The agitator in a mix tank is driven from below. Its 8 mm stainless shaft comes up through a standpipe that ends above the mix. We need a bearing for the shaft at the top of that pipe, 300 a year.

- The standpipe is 22 mm outside. Its top is bored to 18.4 mm, 13 mm deep. The pipe's rim is the datum.
- A hub on the shaft turns 2.5 mm above the rim.
- 30 rpm. If only one paddle meets resistance, the side load reaches 30 N.
- No grease: it sits over food, gets splashed with mix and is washed in place.
- It must not drop down the pipe or work loose.

Acetal runs dry on stainless steel and stands washing, so no grease is needed. The bore is turned to 8.2 mm. Pressing the body into its seat closes the bore by nearly the full 0.08 mm of the fit, to about 8.12 mm, which leaves 0.06 mm clear all round the shaft: it still turns freely. Over 13.5 mm of length, 30 N presses with only 30 / (8 x 13.5) = 0.3 MPa.

The body is 18.48 mm for a seat of 18.4, a light press fit, and 12 mm long, so it doesn't bottom in the 13 mm bore. A tapered nose starts it straight.

A flange of 22 x 2 mm rests on the pipe's rim. It stops the bush from dropping, covers the joint against splashes and leaves 0.5 mm under the turning hub. All of it is turned from bar.

CAD program (OpenSCAD, mm):

```openscad
// Stir bush.

$fn = 96;

// The (radius, z) outline revolved about z.
stir_bush = [
    [4.1, -12], [8.7, -12], [9.24, -11.5], [9.24, 0],
    [11, 0], [11, 2], [4.6, 2], [4.1, 1.5]
];

rotate_extrude()
    polygon(stir_bush);
```
